In a robot's hand a small motor drives a reducer on the same axis. A part between them must hold the motor and centre both in the hand.

- Hand: flat front face, 73 mm across, with a 56 mm bore and six M4 threads on 65 mm. The motor lies inside the bore.
- Motor: pilot 30 mm across and 2.5 mm high; flange 5 mm thick, with corners 26.5 mm from the axis; four holes for M4 on 46 mm.
- Reducer: 73 mm flange with six M4 holes on 65 mm; rear spigot 38 mm across and 3 mm long.
- The reducer's screws run through into the hand.
- The reducer passes on 23 N m at most.
- A 3 mm gauge pin must find the zero position from outside. Its hole lies midway between two of the hand's threads, with the nearest motor holes 45 degrees to each side of it.
- 400 a year.

All the fits lie on one axis, so the part is turned from 6061-T6, then drilled.

Its thickness adds up from the two neighbours. A 30 mm bore, 2.8 mm deep, takes the motor's 2.5 mm pilot. A 38 mm recess, 3.2 mm deep, takes the reducer's 3 mm spigot. Together they make 6 mm, and neither neighbour touches bottom.

A thin lip, 2 mm high and just under 56 mm across, centres the plate in the hand. Its inside is 53.6 mm, which clears the motor's corners by 0.3 mm.

Four M4 threads hold the motor. Screws 10 mm long pass its 5 mm flange and end 1 mm short of the reducer's face. Six 4.5 mm holes let the reducer's screws through; each carries 23 / 0.0325 / 6 = 118 N of the torque, which clamping friction takes easily. A reamed 3 mm hole in the rim takes the gauge pin.

The part in CadQuery (millimetres):

```python
"""J6 motor flange."""

from math import radians, tan
import cadquery as cq

LEAD_IN = 0.5
PLAY = 0.04  # on the diameter of pilots and slip fits
CLEAR = {3: 3.4, 4: 4.5, 5: 5.5, 6: 6.6, 8: 9, 10: 11, 14: 15.5}
TOOL_MARK = 3

SERVO_40 = {"pilot": 30, "circle": 46, "screw": 4}
WAVE_14 = {"flange": 73, "rear": 38, "circle": 65, "screws": 6}

J6_PLATE = 6
J6_FLANGE_PROFILE = [
    (15.5, 0), (26.8, 0), (26.8, -2), (28 - LEAD_IN, -2), (28 - PLAY / 2, -1.5), (28 - PLAY / 2, 0),
    (WAVE_14["flange"] / 2 - LEAD_IN, 0), (WAVE_14["flange"] / 2, LEAD_IN), (WAVE_14["flange"] / 2, J6_PLATE),
    (WAVE_14["rear"] / 2 + LEAD_IN, J6_PLATE), (WAVE_14["rear"] / 2, J6_PLATE - LEAD_IN), (WAVE_14["rear"] / 2, 2.8),
    (SERVO_40["pilot"] / 2, 2.8), (SERVO_40["pilot"] / 2, LEAD_IN),
]

piece = cq.Workplane("XZ").polyline(J6_FLANGE_PROFILE).close().revolve(360, (0, 0), (0, 1))

# case screws
piece = (
    piece.faces(">Z").workplane(origin=(0, 0, J6_PLATE))
    .polarArray(WAVE_14["circle"] / 2, 180 / WAVE_14["screws"], 360, WAVE_14["screws"])
    .hole(CLEAR[4])
)

# motor screws
piece = (
    piece.faces(">Z").workplane(origin=(0, 0, J6_PLATE))
    .polarArray(SERVO_40["circle"] / 2, 45, 360, 4)
    .hole(SERVO_40["screw"])
)

# J6 zeroing gauge: a reamed blind hole in the rim, with the drill's 118 degree point
rim = WAVE_14["flange"] / 2
depth = 3
point = (TOOL_MARK - 0.2) / 2 / tan(radians(118 / 2))
gauge = (
    cq.Workplane("XZ", origin=(rim, 0, J6_PLATE / 2))
    .polyline([(-depth - point, 0), (-depth, TOOL_MARK / 2), (0.2, TOOL_MARK / 2), (0.2, 0)])
    .close()
    .revolve(360, (0, 0), (1, 0))
)

result = piece.cut(gauge)
```
